The floor of a pool robot's sealed motor housing needs one metal part that passes through it. It has to touch the water outside as an electrode, and lead heat out from the electronics.
- Floor: moulded ABS, 3.5 mm thick at this place. It can be shaped to suit the part on the inside.
- Outside: an M8 lock nut, 9.2 mm high, on a washer 8.4 x 15 x 1.6 mm.
- Inside: an aluminium heat strip and a ring terminal are held flat on it by one M3 screw.
- Seal: O-ring 10 x 1.5 mm, against 0.5 bar.
- The plastic mustn't creep under the nut's force, and the part mustn't turn when the nut is tightened.
- Chlorine and salt outside.
- Yearly need: 200,000.

Brass would lead heat better, but this part stands bare in chlorinated, salty water for years, so I take stainless 316. It is a bolt in shape: cold-headed, with a rolled M8 thread.

Below the head a shoulder 10 mm across and 3.5 mm long fills the floor's thickness. The washer lands on its end, so the nut pulls steel against steel and the plastic doesn't creep. The same shoulder is the O-ring's seat.

The head is a hexagon, 16 mm across flats and 2.5 mm thick. Its flat top gives the heat strip a broad contact, and a matching pocket of the floor, 2 mm deep, keeps it from turning if the nut is tightened to no more than 4 N m. Half of each flat bears, 4.6 x 2 mm at a mean lever of 2.3 mm, so 4 N m presses the ABS with 4000 / (6 x 4.6 x 2 x 2.3) = about 31 MPa, and it yields at some 45. The 16 N m usual for a stainless M8 would make that 125 MPa, and the head would turn. The drag of the nut's locking ring counts toward the 4 N m, and a standard M8 lock nut may take up to 6 just to run on, so order nuts that take no more than 2. The other 2 N m still pull with about 2000 / (0.2 x 8) = 1250 N, while the water pushes on the stud with less than 10. Grease the thread, since stainless seizes on stainless.

The M3 thread goes 6 mm deep into the head's middle, in a blind hole that leaves almost 9 mm of solid steel below. The shank reaches 15 mm below the head, 0.7 mm past the lock nut, so the nut's locking ring is fully engaged.

The part in CadQuery (millimetres):

```python
"""Stud."""

from math import sqrt
import cadquery as cq

FLOOR_Z = 26
SHAFT_TAP, M3_DRILL, TAP_RUN_OUT = 6, 2.5, 2
SEAT_Z = 29.5
STUD_D = 8
STUD_L = 15
STUD_FLATS = 16
STUD_HEAD = 2.5
STUD_SHOULDER_D, STUD_SHOULDER_L = 10, SEAT_Z - FLOOR_Z


def turned(corners):
    """A revolve of (radius, height) corners about the Z axis."""
    return cq.Workplane("XZ").polyline(corners).close().revolve(360, (0, 0), (0, 1))


def tapped_end(top):
    """A blind M3 hole down from a shaft's end."""
    floor = top - SHAFT_TAP - TAP_RUN_OUT
    return turned([(0, top), (1.5, top), (1.5, top - SHAFT_TAP), (M3_DRILL / 2, top - SHAFT_TAP), (M3_DRILL / 2, floor), (0, floor - 0.75)])


def stud_profile():
    """(radius, height) from the head's underside. The shank is drawn at the finished thread's 8 mm."""
    r, corner, end = STUD_SHOULDER_D / 2, STUD_FLATS / sqrt(3), -STUD_SHOULDER_L
    # The head's chamfer cone runs on down to the underside, outside the hexagon
    flare = (STUD_HEAD - 0.3) * 0.5 / 0.3
    return [(0, -STUD_L), (STUD_D / 2 - 0.6, -STUD_L), (STUD_D / 2, 0.6 - STUD_L), (STUD_D / 2, end), (r - 0.2, end), (r, end + 0.3), (r, 0),
            (corner + flare, 0), (corner - 0.5, STUD_HEAD), (0, STUD_HEAD)]


def make_stud():
    # Its shoulder carries the O-ring and takes the nut's force off the plastic floor; its head is tapped blind for the heat strip's screw
    hexagon = (
        cq.Workplane("XY", origin=(0, 0, -STUD_L))
        .polygon(6, 2 * STUD_FLATS / sqrt(3))
        .extrude(STUD_L + STUD_HEAD)
    )
    return turned(stud_profile()).intersect(hexagon).cut(tapped_end(STUD_HEAD))


result = make_stud()
```
